- Two of these hang a splash guard on the front rim of a water tank, and serve as its handles. The guard lifts straight up, without tools.
- Datum: the tank wall's outer face and the rim's top. The rim is 5 mm sheet, reaches 50 mm inward from that face, and has an outside corner of R15.
- The guard's panel, 2 mm thick, starts 155 mm outside the wall and 131 mm above the rim. It slopes down towards the tank at 35° for 150 mm. The bracket lies under it, at two holes for M5, 45 and 100 mm down the slope.
- A rubber skirt below the panel has a slot 20 mm wide for the bracket.
- Load: half of the guard's 75 N, acting 92 mm outside the wall.
- Wet, with garnet; wet or gloved hands.
- Needed: 240 a year.

The guard's weight lies outside the wall and tips it outward about the start of the rim's flat. Per bracket that is 37.5 N x 107 mm / 80 mm = 50 N, pushing a heel against the wall and pulling a hook against the rim's inner edge. No pin or latch is needed.

All of this lies in one plane, so I mill the profile from 15 mm aluminium plate. Only the two M5 threads need a second set-up. They are blind, 11 mm deep, in a bar 21 mm high.

The hook has 2 mm of play and reaches 28 mm below the rim's top. A cutter leaves a round in an inside corner, and that round would ride on the rim's edge, so a relief 14 mm wide is cut above it. At the wall, the bracket's R8 clears the rim's R15.

A play of 0.3 mm would be too little. A rim bent from 5 mm sheet can come out 0.5 mm wider, and the paint on rim and bracket takes about 0.3 mm more, so the bracket would be up to 0.5 mm too tight to go on. The 2 mm cover both, and leave 1.2 mm for a bend that is not quite square. The guard leans outward by about 2 mm in 80 mm, or 1.4°. That moves its weight about 6 mm further out, and the force on heel and hook rises to 37.5 N x 113 mm / 80 mm = 53 N, which does no harm.

A window about 150 mm long and up to 60 mm deep takes the hand, and leaves a grip 23 to 29 mm wide. The edges are tumbled, then painted.

The part in CadQuery (millimetres):

```python
"""Guard bracket. Hook and handle in one: it lies on the rim, and the guard's weight presses its heel on the tank's wall.

The origin is 25 mm inward of the wall's outer face and 13 mm above the rim's top; y points into the tank, z up."""

import math
import cadquery as cq

PITCH = {3: 0.5, 4: 0.7, 5: 0.8, 6: 1, 8: 1.25, 10: 1.5, 12: 1.75, 16: 2, 20: 2.5}
TANK_FRONT = 130
RIM_Z = 940
RIM_W = 50
GUARD_Y = 155
GUARD_Z = 953
GUARD_CREASE = (-180, 118)
GUARD_LOW_ANGLE = 35
BRACKET_T = 15
BRACKET_SCREWS = (45, 100)
BRACKET_THREAD_L = 11
BRACKET_WINDOW = [(-168, 84, 6), (-56, 5, 8), (-56, -52, 8), (-96, -48, 8)]
HOOK_T, HOOK_L, HOOK_TOP, HOOK_RELIEF, HOOK_PLAY = 12, 28, 4, 14, 2  # behind the rim's inner edge; the play allows for the rim's bend and the paint


def drill(body, d, depth, spots, plane):
    return body.cut(cq.Workplane(plane).pushPoints(spots).circle(d / 2).extrude(depth))


def tap(body, m, depth, spots, plane):
    """A blind thread, with its core hole three pitches deeper."""
    body = drill(body, m, depth, spots, plane)
    return drill(body, round(m - PITCH[m], 1), depth + 3 * PITCH[m], spots, plane)


def prism(points, width):
    """Extrudes a polygon of (y, z) or (y, z, corner radius) along X, centred on the YZ plane."""
    body = cq.Workplane("YZ").workplane(offset=-width / 2).polyline([p[:2] for p in points]).close().extrude(width)
    for y, z, radius in [p for p in points if len(p) > 2]:
        body = body.edges(cq.selectors.NearestToPointSelector((0, y, z))).fillet(radius)
    return body


GUARD_SLOPE = cq.Vector(0, math.cos(math.radians(GUARD_LOW_ANGLE)), -math.sin(math.radians(GUARD_LOW_ANGLE)))
GUARD_UP = cq.Vector(1, 0, 0).cross(GUARD_SLOPE)
# the lower panel's underside: x runs down the panel from the crease, the normal points into the bracket
GUARD_UNDERSIDE = cq.Plane(origin=(0, *GUARD_CREASE), xDir=GUARD_SLOPE, normal=GUARD_UP * -1)


def guard_point(down):
    """The (y, z) of a point so far down the lower panel from the crease."""
    return (GUARD_CREASE[0] + GUARD_SLOPE.y * down, GUARD_CREASE[1] + GUARD_SLOPE.z * down)


wall, rim, lip = TANK_FRONT - GUARD_Y, RIM_Z - GUARD_Z, TANK_FRONT + RIM_W + HOOK_PLAY - GUARD_Y
relief = [(y, rim + HOOK_RELIEF / 2, HOOK_RELIEF / 2 - 0.5) for y in (lip - HOOK_RELIEF, lip)]
hook = [(lip - HOOK_RELIEF, rim), *relief, (lip, rim - HOOK_L, 5), (lip + HOOK_T, rim - HOOK_L, 5), (lip + HOOK_T, HOOK_TOP, 10)]

part = prism([guard_point(22), (-188, 58, 12), (-112, -66, 15), (-72, -78, 10), (-56, -98, 6), (wall, -98), (wall, rim, 8), *hook,
              (*guard_point((GUARD_CREASE[1] - HOOK_TOP) / -GUARD_SLOPE.z), 10)], BRACKET_T)
part = part.cut(prism(BRACKET_WINDOW, 2 * BRACKET_T))
part = tap(part, 5, BRACKET_THREAD_L, [(down, 0) for down in BRACKET_SCREWS], GUARD_UNDERSIDE)

result = part
```
